This part leads ozone, nitrogen and TEOS vapour from three passages in a CVD injector into five tubes. The gases must not meet; ozone and nitrogen are halved evenly.

It seals against a steel end cap, 64 mm wide and 60 mm high. Places are (across, above the cap's foot) in mm. Ozone arrives at (−11.5, 45), nitrogen at (0, 45), vapour at (11.5, 45). Tubes start at (±9, 12) for ozone, (±9, 25) for nitrogen and (0, 34) for vapour. Their front ends, ground to 5.93 mm over 10 mm, are held by this part. Metal C-rings, 9.5 mm across, lie in the cap round all eight places. Cooling water crosses inside the cap up to 7.2 mm high.

A 2 mm cover closes the outer side. A wall stands 27 mm from the cap's face. Expect 60 to 80 °C; no rubber or plastic. 100 a year.

Three separate channel systems have to cross a small face, so they are milled into one side of a 316L plate and the cover is brazed on. At least 2.8 mm of metal stays between neighbouring gases as braze land.

The channels are 3 mm wide and 5 mm deep. Their 15 mm² exceeds the 12.6 mm² of the 4 mm holes they join. Ozone and nitrogen are each led to the centreline first, then run 9 mm to either side, so both branches are equally long.

The plate is 64 × 58 × 16 mm. Sockets 10 mm deep grip the tubes from the seal side, reamed to 5.9 mm for a press fit of up to 0.03 mm. With cover and 4 mm screw heads the stack is 22 mm, inside the 27 mm available.

Six M4 screws stand outside the channels, the lowest at 13 mm, clear of the water. The seal face is lapped for the C-rings.

The part in build123d (millimetres):

```python
"""Manifold. Turns the three galleries into the five metering tubes; its seal face lies on z = 0."""

from build123d import *

M4_CLEAR = 4.5
BLOCK_W = 64
BLOCK_H = 60
BORE_X = 9
OZONE_Z = 12
NITROGEN_Z = 25
PRECURSOR_Z = 34
BORES = [(-BORE_X, OZONE_Z), (-BORE_X, NITROGEN_Z), (0, PRECURSOR_Z), (BORE_X, NITROGEN_Z), (BORE_X, OZONE_Z)]
GAS_PITCH = 11.5
GALLERY_Z = 45
GALLERIES = [(k * GAS_PITCH, GALLERY_Z) for k in (-1, 0, 1)]
TUBE_SOCKET = 5.9
TUBE_SEAT = 10
SOCKET_MOUTH = 6.5
SOCKET_CORE, SOCKET_DEPTH = TUBE_SOCKET - 0.2, TUBE_SEAT + 0.5
MANIFOLD_T = 16
MANIFOLD_H = 58
PORT_HOLE = 4
CHANNEL_W = 3
CHANNEL_DEPTH = 5
MANIFOLD_SCREWS = [(x, z) for x in (-25, 25) for z in (13, 33, 53)]
CHANNELS = [  # ozone and nitrogen fork into branches of equal length
    [GALLERIES[0], (-16, 40.5), (-16, 18.5), (0, 18.5), (0, OZONE_Z)], [BORES[0], BORES[4]],
    [GALLERIES[1], (-7, 38), (-7, 32), (0, NITROGEN_Z)], [BORES[1], BORES[3]],
    [GALLERIES[2], BORES[2]],
]
UP = (Align.CENTER, Align.CENTER, Align.MIN)


def grooves(lines, width):
    with BuildSketch() as pattern:
        for line in lines:
            for a, b in zip(line, line[1:]):
                SlotCenterPoint((Vector(a) + Vector(b)) / 2, b, width)
    return pattern.sketch


def manifold_plate(thickness):
    with BuildPart() as plate:
        with Locations((0, BLOCK_H / 2)):
            Box(BLOCK_W, MANIFOLD_H, thickness, align=UP)
        with Locations(*MANIFOLD_SCREWS):
            Hole(M4_CLEAR / 2)
    return plate.part


with BuildPart() as manifold:
    add(manifold_plate(MANIFOLD_T))
    with BuildSketch(Plane.XY.offset(MANIFOLD_T)):
        add(grooves(CHANNELS, CHANNEL_W))
    extrude(amount=-CHANNEL_DEPTH, mode=Mode.SUBTRACT)
    with Locations(*BORES, *GALLERIES):
        Hole(PORT_HOLE / 2)
    with Locations(Rot(Y=180)), Locations(*BORES):
        Hole(SOCKET_CORE / 2, SOCKET_DEPTH)
        CounterSinkHole(TUBE_SOCKET / 2, SOCKET_MOUTH / 2, TUBE_SEAT, 90)

result = manifold.part
```
